The control of a winding machine is turned on with a rocker switch in a cabinet door. Knees and trolleys pass close by, so the switch has to sit back from the door's face. This part forms the pocket for it.

- The door is 1.5 mm steel sheet with an opening 140 mm wide and 176 mm high.
- The switch snaps into a 26 x 26 mm hole in a 1.5 mm panel. Its frame is 31 x 31 mm, and it stands 7 mm off the panel. It must end at least 20 mm behind the door's front face.
- A finger needs 25 mm between the switch's frame and any wall.
- Five spare openings, four of 20 mm and one of 25 mm, are closed with blind grommets made for a 1.5 mm panel.
- Mains switchgear stands behind the door. Ends of copper wire from the winding, 0.65 mm thick at most, must not get in to it.
- 40 a year.

Switch and grommets all snap into a 1.5 mm panel, so the whole pocket is 1.5 mm sheet. DC01 folds well and can be welded to the steel door.

It is a pan with four folded rims. Inside the rims it measures 140 x 176 mm, the same as the door's opening, so no ledge is left round the edge. The rims butt against the back of the door's sheet and are welded there; pocket and door are then coated together. Each bend stops 3 mm short of the corners, so that neighbouring bends don't run into each other. If the rims stopped there too, a gap 1.5 x √2 = 2.1 mm wide would be left at each corner. Wire ends of 0.65 mm could get through it into the switchgear, and it is too wide to weld well in 1.5 mm sheet. So past the bends each rim runs on 1.5 mm at both ends, until its inner edge meets its neighbour's. All four corners are welded shut, from the floor to the door's sheet, before the pocket is coated; the model shows them welded.

The floor lies 30 mm behind the door's face, which leaves the switch 30 - 7 = 23 mm back. The six openings stand in two columns 54 mm apart, with 44 mm between rows. The switch has a corner place, with 27.5 mm beside its frame and 28.5 mm to the end wall for a finger.

All openings are cut by laser in the flat blank.

The model, in OpenSCAD:

```openscad
// Socket recess. The origin is in the middle of the floor's front, with y into the cabinet and z up; the door's front face is at y = -30.

$fn = 96;

SHEET = 1.5;
RECESS_W = 140;
RECESS_D = 30;
SOCKET_RECESS_H = 176;
GROMMET_AT = [[-27, 44], [-27, 0], [-27, -44], [27, 44]];
BIG_GROMMET_AT = [27, 0];
ROCKER_AT = [27, -44];
GROMMET_D = 20;
BIG_GROMMET_D = 25;
ROCKER = 26;
eps = 1;

// Rectangle centred on x, with its two top corners rounded.
module round_topped(w, bottom, top, r) {
    hull() {
        for (side = [-1, 1])
            translate([side * (w / 2 - r), top - r])
                circle(r);
        translate([-w / 2, bottom])
            square([w, top - r - bottom]);
    }
}

// Block from y = bottom to y = top, with the four edges round its top rounded.
module round_edged(x, z, bottom, top, r) {
    intersection() {
        linear_extrude(z + 2 * eps, center = true)
            round_topped(x, bottom, top, r);
        rotate([0, 90, 0])
            linear_extrude(x + 2 * eps, center = true)
                round_topped(z, bottom, top, r);
    }
}

// A sheet at y = face whose four edges are folded to y = rim, inside radius t; x and z are its outside widths.
// The corners are drawn as welded: shut from the floor to the rims' ends.
module pan(x, z, face, rim, t = SHEET) {
    difference() {
        round_edged(x, z, rim, face, 2 * t);
        round_edged(x - 2 * t, z - 2 * t, rim - eps, face - t, t);
    }
}

// Cuts its 2D children, drawn in x and z, through the face of the pan.
module cut_face() {
    translate([0, SHEET / 2, 0])
        rotate([90, 0, 0])
            linear_extrude(SHEET + 2 * eps, center = true)
                children();
}

difference() {
    pan(RECESS_W + 2 * SHEET, SOCKET_RECESS_H + 2 * SHEET, SHEET, SHEET - RECESS_D);
    cut_face() {
        for (at = GROMMET_AT)
            translate(at) circle(d = GROMMET_D);
        translate(BIG_GROMMET_AT) circle(d = BIG_GROMMET_D);
        translate(ROCKER_AT) square(ROCKER, center = true);
    }
}
```
